This tube turns on a scooter's gearbox shaft and carries its variable belt pulley and clutch. Heights start at the fixed pulley face's back rim.

- Needle bearing 17 x 25 x 18, pressed in at 1.5 to 19.5.
- Ball bearing 12 x 24 x 6 at 50.5 to 56.5, entered from the low end, with a 1.2 mm snap ring below it.
- Fixed face: 2 mm sheet cone, 14 degrees, 45.1 mm hole, groove side at 11.5, fixed on for good. The belt pushes it down with 700 N.
- Sleeve, 34 mm bore, sliding between 12.5 and 56.5.
- Three radial 4 mm pins at 37.5, 120 degrees apart, 4.5 mm deep.
- Clutch plate, 3 mm thick, seated at 58.5; bore 28.1 with flats 25.25 apart. An M28 x 1 nut, 4.5 mm thick, clamps it.
- A 19 mm bell hub enters from the top, down to 56.5.

It carries 13 N m at up to 9,000 rpm. We need 100,000 a year.

Bearings, a sliding sleeve and a welded face all meet on this piece, so I want a tough core with a hard skin: 16MnCr5, cold-forged to a flanged blank, turned, milled and drilled. It is hardened after welding and then ground to 33.95 mm, which leaves the sleeve 0.05 mm of play.

The 54 mm flange has a 14 degree land behind the sheet cone, so the belt's 700 N presses the sheet onto solid metal. A 45 mm spigot centres it.

Inside, the bore is relieved to 24.3 mm between the seats, so the 24 mm ball bearing can pass from the low end to its shoulder. The mouth above is 21.5 mm and clears the bell hub by 1.25 mm all round. The wall at the pins is 4.8 mm, enough for their 4.5 mm depth.

At the top, two flats 25 mm apart drive the plate. They leave about 70 % of the thread's circumference for the nut.

The model, in OpenSCAD:

```openscad
// Centre tube.

$fn = 96;
eps = 0.01;

SHEAVE_T = 2;
SHEAVE_H = 11.5;
FACE_ANGLE = 14;
SPIGOT_D = 45;
FLANGE_D = 54;
FLANGE_T = 5;
SLOPE = tan(FACE_ANGLE);
SPIGOT_L = SHEAVE_T / cos(FACE_ANGLE);
FLANGE = [
    [SPIGOT_D / 2, 0],
    [SPIGOT_D / 2, SPIGOT_L],
    [FLANGE_D / 2, SPIGOT_L + (FLANGE_D - SPIGOT_D) / 2 * SLOPE],
    [FLANGE_D / 2, FLANGE_T]
];  // radius, and depth from the groove
PLATE_T = 3;
PLATE_Z = 59;
RISE = 2.5;
SEAT_Z = PLATE_Z + RISE - PLATE_T;
THREAD_D = 28;
FLATS = 25;
MOUTH_D = 21.5;
TUBE_TOP = 66.5;
SLIDE_D = 34;
SLIDE_PLAY = 0.05;
FOOT_D = 32;
TUBE_FOOT = 1;
RELIEF_D = 24.3;
CHAMFER = 0.5;
BALL_D = 24;
BALL_W = 6;
BALL_Z = 50.5;
BALL_GRIP = 0.01;
RING_GROOVE_D = 24.8;
RING_GROOVE_W = 1.3;
NEEDLE_D = 25;
NEEDLE_W = 18;
NEEDLE_Z = 1.5;
NEEDLE_GRIP = 0.02;
NEEDLE_SEAT_Z = NEEDLE_Z + NEEDLE_W + 1;
TUBE_D = SLIDE_D - SLIDE_PLAY;
NEEDLE_SEAT_D = NEEDLE_D - NEEDLE_GRIP;
BALL_SEAT_D = BALL_D - BALL_GRIP;
GUIDES = 3;
GUIDE_Z = 37.5;
GUIDE_D = 4;
GUIDE_ANGLES = [for (i = [0 : GUIDES - 1]) i * 360 / GUIDES];

// A solid of revolution about z, from [radius, z] corners.
module turned(points) {
    rotate_extrude() polygon(points);
}

c = CHAMFER;
back = SHEAVE_H - FLANGE_T;

difference() {
    turned([
        [NEEDLE_D / 2 + c, TUBE_FOOT],
        [FOOT_D / 2 - c, TUBE_FOOT],
        [FOOT_D / 2, TUBE_FOOT + c],
        [FOOT_D / 2, back - 2 * c],
        [FOOT_D / 2 + 2 * c, back],
        for (i = [len(FLANGE) - 1 : -1 : 0]) [FLANGE[i][0], SHEAVE_H - FLANGE[i][1]],
        [TUBE_D / 2, SHEAVE_H],
        [TUBE_D / 2, SEAT_Z - 2 * c],
        [TUBE_D / 2 - c, SEAT_Z],
        [THREAD_D / 2, SEAT_Z],
        [THREAD_D / 2, TUBE_TOP - 0.7],
        [THREAD_D / 2 - 0.7, TUBE_TOP],
        [MOUTH_D / 2 + c, TUBE_TOP],
        [MOUTH_D / 2, TUBE_TOP - c],
        [MOUTH_D / 2, BALL_Z + BALL_W],
        [BALL_SEAT_D / 2, BALL_Z + BALL_W],
        [BALL_SEAT_D / 2, BALL_Z - 4],
        [RELIEF_D / 2, BALL_Z - 5],
        [RELIEF_D / 2, NEEDLE_SEAT_Z],
        [NEEDLE_SEAT_D / 2, NEEDLE_SEAT_Z],
        [NEEDLE_SEAT_D / 2, TUBE_FOOT + c]
    ]);

    // snap ring groove
    translate([0, 0, BALL_Z - RING_GROOVE_W])
        cylinder(d = RING_GROOVE_D, h = RING_GROOVE_W);

    // two flats drive the plate
    for (angle = [0, 180])
        rotate(angle)
            translate([FLATS / 2, -SLIDE_D / 2, SEAT_Z])
                cube([(SLIDE_D - FLATS) / 2, SLIDE_D, TUBE_TOP - SEAT_Z + eps]);

    for (angle = GUIDE_ANGLES)
        translate([0, 0, GUIDE_Z])
            rotate([0, 90, angle])
                cylinder(d = GUIDE_D, h = SLIDE_D);
}
```
